Design the guide that keeps a tester's height-adjustable contact rail on the front panel while its clamp screws are out, and leads four wires through the panel. There is one at each of eight upright slots.

Heights are from the panel's lower edge, with the rail at its normal top setting; distances are forward from the panel's front face.

- Panel: 1.5 mm thick; slot 4 mm wide, ending at height 127. A lip against its back ends at height 48.
- Rail: open at the slot from height 107 to 127.2. Its circuit board is 1.6 mm thick, underside at 117.4, rear edge at 4.5 mm, with a hole 3.6 mm wide from 12 to 16 mm.
- A cell contact begins at 19 mm.
- The guide stops the rail 54 mm down and 1.5 mm up.
- One rail end may lead by 18 mm over 377 mm.
- Wires: up to 1.55 mm thick, plugs already fitted, pulling left seen from the front.
- Load: 12 N upward if shared evenly, on the cells' axis at 24 mm, when the screws are loosened with cells in.
- 24,000 a year.

At 24,000 a year a moulding pays, and acetal slides on painted steel and bends enough to snap.

A plate 12 mm wide behind the 4 mm slot keeps the rail on, with 0.5 mm of play behind the panel. An arm and a jaw reach through the slot and hold the board between them; a 0.8 mm barb on the arm springs up into the board's hole. The barb has 0.4 mm of play there, so the rail can come up to 0.9 mm off the panel. Snapping in bends the arm about 0.75 mm: 1.5 x 3 x 0.75 / 14.4² = 1.6% strain. A window through the plate lets mould steel form the barb without a slide.

The plate's foot at height 102 meets the lip after 54 mm; the top lug at 125.5 meets the slot's end after 1.5 mm. With one end 18 mm ahead, the foot swings 18 / 377 x 23 = 1.1 mm sideways from the top lug, so the lower lug is only 1.5 mm wide, with 1.25 mm free on each side.

The 3.1 mm square eye takes four wires two by two. They are pressed in through a 1.2 mm mouth on the right, away from their pull.

The 12 N passes through the jaw, about 2 mm thick, and is still to be tested. As it pushes 24 mm in front of the panel, it also tips the rail, with 12 x 24 = 288 N mm at each guide. Once the screws are out, this bends the jaw further and pulls at the barb, which bites only 0.75 mm, so the test must be made with the cells in and the screws right out.

The part in build123d (millimetres):

```python
"""Slot guide. Leads a channel's wires through its slot, and keeps the upper rail on the panel while its screws are out.

z is the height from the panel's lower edge; y runs to the rear from the panel's front face, so places forward of it are negative.
"""

from build123d import *

PLATE = 1.5  # front panel and rails
LIP_H = 48  # the chassis's front lip, the upper rail's lower stop
SLOT_W = 4
PLUG_WINDOW_Z = 13
SLOT_Z = (PLUG_WINDOW_Z, 127)  # ends
UPPER_TOP = 133.5
SETTING_STEP = 18
SETTINGS = 4
RAIL_TRAVEL = SETTING_STEP * (SETTINGS - 1)
RAIL_LIFT = 1.5  # further up, so that a 21700 cell takes two thirds of its probe's travel
BOARD_T = 1.6
STUD_FLANGE_T = 1
HANGER_L = 12
CONTACT_BOARD_TOP = UPPER_TOP - PLATE - STUD_FLANGE_T - HANGER_L
CONTACT_BOARD_Z = CONTACT_BOARD_TOP - BOARD_T
GUIDE_W, GUIDE_T, GUIDE_PLAY, GUIDE_GRIP = 12, 2.6, 0.5, 0.05
GUIDE_RIB = SLOT_W - 0.4
GUIDE_ARM, GUIDE_ARM_T = 15.5, 3.1
GUIDE_JAW, GUIDE_JAW_T = 11.5, 2.1
GUIDE_LUG, GUIDE_TOP_LUG, GUIDE_ROOT = 2.2, 1.2, 0.5
GUIDE_LUG_W, GUIDE_TOP_LUG_W = 1.5, 3
GUIDE_LUG_L, GUIDE_TOP_LUG_L = 1.7, 2.5
GUIDE_STOPS = (LIP_H + RAIL_TRAVEL, SLOT_Z[1] - RAIL_LIFT)
GUIDE_BARB = 0.8
GUIDE_CATCH_Y = -12
GUIDE_FACE, GUIDE_CATCH = PLATE + GUIDE_PLAY, GUIDE_CATCH_Y - 0.4
GUIDE_EYE, GUIDE_EYE_Z = 3.1, 122.7
GUIDE_MOUTH = 1.2
DRAFT = 0.6


def rect(x0, x1, y0, y1):
    """A rectangle by its edges, in the open sketch."""
    return Polygon((x0, y0), (x1, y0), (x1, y1), (x0, y1), align=None)


def facing(y):
    """The plane at y with x and z as its axes; extrusions run to the front."""
    return Plane.XZ.offset(-y)


def guide_window():
    """The room between a guide's arm and jaw; it runs on through the plate, for the steel that forms the barb."""
    with BuildPart() as window:
        with BuildSketch(facing(GUIDE_CATCH)):
            with Locations((0, CONTACT_BOARD_Z + BOARD_T / 2)):
                Rectangle(SLOT_W, BOARD_T + 2 * GUIDE_GRIP)
        extrude(amount=GUIDE_CATCH - GUIDE_FACE - GUIDE_T, taper=-DRAFT)
    return window.part


window, under = guide_window(), CONTACT_BOARD_Z - GUIDE_GRIP
bottom, top = GUIDE_STOPS
with BuildPart() as guide:
    with BuildSketch(facing(GUIDE_FACE)) as plate:
        rect(-GUIDE_W / 2, GUIDE_W / 2, bottom, SLOT_Z[1])
        fillet(plate.vertices(), 1.5)
        with Locations((0, GUIDE_EYE_Z)):
            RectangleRounded(GUIDE_EYE, GUIDE_EYE, 0.7, mode=Mode.SUBTRACT)
            Rectangle(GUIDE_W, GUIDE_MOUTH, align=(Align.MIN, Align.CENTER), mode=Mode.SUBTRACT)  # away from the side to which the wires pull
    extrude(amount=-GUIDE_T)
    for low, high, width, reach in ((bottom, bottom + GUIDE_LUG, GUIDE_LUG_W, GUIDE_LUG_L), (top - GUIDE_TOP_LUG, top, GUIDE_TOP_LUG_W, GUIDE_TOP_LUG_L)):
        with BuildSketch(facing(GUIDE_FACE)):  # the lugs run in the slot
            rect(-width / 2, width / 2, low, high)
        extrude(amount=reach)
    for low, high, reach in ((under - GUIDE_ARM_T, under + 0.3, GUIDE_ARM), (CONTACT_BOARD_TOP - 0.1, CONTACT_BOARD_TOP + GUIDE_JAW_T, GUIDE_JAW)):
        with BuildSketch(facing(GUIDE_FACE)):
            rect(-GUIDE_RIB / 2, GUIDE_RIB / 2, low, high)
        extrude(amount=GUIDE_FACE + reach, taper=DRAFT)
    roots = guide.edges().filter_by(Plane.XZ).filter_by(GeomType.LINE).filter_by_position(Axis.Y, GUIDE_FACE, GUIDE_FACE)
    roots = roots.filter_by_position(Axis.X, -SLOT_W / 2, SLOT_W / 2).filter_by_position(Axis.Z, bottom + 0.1, CONTACT_BOARD_TOP + GUIDE_JAW_T - 0.1)
    fillet(roots - roots.filter_by_position(Axis.Z, CONTACT_BOARD_Z, CONTACT_BOARD_TOP), GUIDE_ROOT)  # all but those at the window, at the eye and round the top lug
    with BuildSketch(Plane.YZ):  # the barb
        Polygon((-GUIDE_ARM, under), (GUIDE_CATCH, under), (GUIDE_CATCH, under + GUIDE_BARB), (GUIDE_CATCH - 0.6, under + GUIDE_BARB), align=None)
    extrude(amount=GUIDE_RIB / 2 - 0.3, both=True)
    add(window, mode=Mode.SUBTRACT)

result = guide.part
```
